Cooling water reaches a vacuum pump through two hoses, each pushed onto one of these connectors. Lengths are from the flat seat on the pump's cooling jacket.
- Jacket: a flat 14.5 mm across, with an M8 × 1 threaded hole through 11 mm of metal. Beyond it lies the water channel, which must stay clear.
- Seal: an O-ring 7.5 × 1.5 mm in a recess of the flat, 11 mm across and 1.15 mm deep. The connector must cover the recess.
- Hose: 6 mm bore, held by a clip.
- Water: untreated, from mixed-metal pipework, at least 0.5 L/min and up to 4 bar.
- It is tightened with a spanner, and must stay put when a hose is pulled off.
- Two per pump, so 1,200 a year.

This connector lives in untreated water, so it is 304L, turned from bar, drilled and threaded.

The 12 mm hexagon overlaps the 11 mm O-ring recess by 0.5 mm at its flats, and its 13.9 mm corners still fit the 14.5 mm seat. It is 5.5 mm high for the spanner. The threaded end is 10.5 mm long and stops 0.5 mm short of the channel. A 2 mm relief under the hexagon lets it screw down flat; the wall there is 1.3 mm.

The tail is 6 mm across, like the hose's bore. Its barb rises to 6.8 mm and stretches the hose by 13%. From there it tapers at 6° a side to 5.75 mm, so the hose starts easily. Behind the barb 12.5 mm of plain tail takes the clip. Pressure pushes the hose off with only 0.4 × π × 3.4² = 14.5 N.

The 4 mm bore passes 0.5 L/min at 0.7 m/s and leaves the tail a 1 mm wall.

The model, in CadQuery:

```python
"""Water nipple."""

from math import cos, radians, tan
import cadquery as cq

RELIEF_W = 2
RELIEF = 1.4
NIPPLE_SPOT = 14.5
NIPPLE_AF = 12
NIPPLE_HEX_H = 5.5
NIPPLE_L = 23
TAIL_D = 6
NIPPLE_THREAD = 8
NIPPLE_THREAD_L = 10.5
NIPPLE_BORE = 4
BARB_D, BARB_L, BARB_ANGLE = 6.8, 5, 6  # for hose of 6 bore
BARB_TIP = BARB_D - 2 * BARB_L * tan(radians(BARB_ANGLE))

# (diameter, height) corners of the half section, anticlockwise
half = [
    (NIPPLE_BORE, -NIPPLE_THREAD_L),
    (NIPPLE_THREAD - RELIEF, -NIPPLE_THREAD_L),
    (NIPPLE_THREAD, -NIPPLE_THREAD_L + RELIEF / 2),
    (NIPPLE_THREAD, -RELIEF_W),
    (NIPPLE_THREAD - RELIEF, -RELIEF_W),
    (NIPPLE_THREAD - RELIEF, 0),
    (NIPPLE_AF + 2, 0),
    (NIPPLE_AF + 2, NIPPLE_HEX_H - RELIEF / 2),
    (NIPPLE_AF + 2 - RELIEF, NIPPLE_HEX_H),
    (TAIL_D, NIPPLE_HEX_H),
    (TAIL_D, NIPPLE_L - BARB_L),
    (BARB_D, NIPPLE_L - BARB_L),
    (BARB_TIP, NIPPLE_L),
    (NIPPLE_BORE, NIPPLE_L),
]

around_hex = (
    cq.Workplane("XY")
    .circle(NIPPLE_SPOT)
    .polygon(6, NIPPLE_AF / cos(radians(30)))
    .extrude(NIPPLE_HEX_H)
)

nipple = (
    cq.Workplane("XZ")
    .polyline([(d / 2, z) for d, z in half])
    .close()
    .revolve(360, (0, 0), (0, 1))
    .cut(around_hex)
)

result = nipple
```
